Please design the rear wall of a control unit, 120 a year. It doubles as the mounting plate: most of the electronics are built onto it on the bench, and then it closes the case.

Datum: the middle of the case's top edge, seen from inside the case, looking at the wall. The opening is 242 mm wide and runs from 6 to 170 mm below the datum. M3 threads in the end panels wait 100 mm to each side, 11 and 165 mm down.

It carries:
- a circuit board with holes 110 × 70 mm apart, centred 48 mm left and 66 mm down, which must stand 10 mm off the wall;
- two drivers, 70 g each, with two M3 threads 50 mm apart side by side, centred 78 and 8 mm left, 135 mm down;
- a 300 g converter with two M3 threads 55 mm apart, one above the other, centred 68 mm right and 85 mm down.

Drivers and converter get warm and sit flat on the wall.

A flat plate is enough, since the case's other walls give it stiffness. I laser-cut it from 2 mm 5052 aluminium and powder-coat it. Aluminium spreads the heat of the drivers and converter, which sit flat on it, and every hole comes from the same cut, so their positions agree.

The blank measures 241.4 × 163.4 mm, which is 0.3 mm clear of the opening at every edge. The powder coat adds 0.06 to 0.1 mm to each edge, so the coated plate has at least 0.2 mm of room all round. A blank of the opening's full height would be 164.12 to 164.2 mm high when coated and would not go in, and with 0.1 mm at the sides, 0.04 mm or nothing would be left there.

Ten holes of 3.4 mm pass M3 screws from outside: four into the end panels, four into the drivers and two into the converter. Those units have their own threads, so the sheet needs none, and they can be changed without opening a nut.

The circuit board is different, because it must stand off the wall. Its four holes are 4.2 mm, for self-clinching M3 standoffs pressed into the sheet. They stay in place when the board's screws are undone. I press them in before the coating and plug their threads, because the coat would narrow the holes to 4.08 mm or less.

The part in CadQuery (millimetres):

```python
"""Case back."""

import cadquery as cq

CLEAR = {2: 2.2, 2.5: 2.9, 3: 3.4, 4: 4.5, 5: 5.5, 6: 6.6, 8: 8.4, 12: 12.5}
EDGE_GAP = 0.3      # round the bare blank: up to 0.1 of powder coat, and 0.2 of room
CASE_W = 246
CASE_H = 176
CASE_T = 2
END_RIM = 6
END_PLUG = 10
CASE_SCREW_X = 100
SCAN_BOARD_AT = (-48, -66)
SCAN_BOARD_HOLES = (110, 70)
DRIVER_AT = [(-78, -135), (-8, -135)]
DRIVER_HOLES = 50
CASE_SUPPLY_AT = (68, -85)
CASE_SUPPLY_HOLES = 55


def corners(w, h, at=(0, 0)):
    return [(at[0] + i * w / 2, at[1] + k * h / 2) for i in (-1, 1) for k in (-1, 1)]


CASE_SCREW_ZS = (-END_RIM - END_PLUG / 2, END_RIM + END_PLUG / 2 - CASE_H)


def case_unit_holes():
    return ([(x + i * DRIVER_HOLES / 2, z) for x, z in DRIVER_AT for i in (-1, 1)]
            + [(CASE_SUPPLY_AT[0], CASE_SUPPLY_AT[1] + i * CASE_SUPPLY_HOLES / 2) for i in (-1, 1)])


back = (
    cq.Workplane("XZ")
    .moveTo(0, -CASE_H / 2)
    .rect(CASE_W - 2 * (CASE_T + EDGE_GAP), CASE_H - 2 * (END_RIM + EDGE_GAP))
    .pushPoints([(hand * CASE_SCREW_X, z) for hand in (-1, 1) for z in CASE_SCREW_ZS] + case_unit_holes())
    .circle(CLEAR[3] / 2)
    .pushPoints(corners(*SCAN_BOARD_HOLES, SCAN_BOARD_AT))
    .circle(4.2 / 2)        # self-clinching M3 standoffs
    .extrude(CASE_T)
)

result = back
```
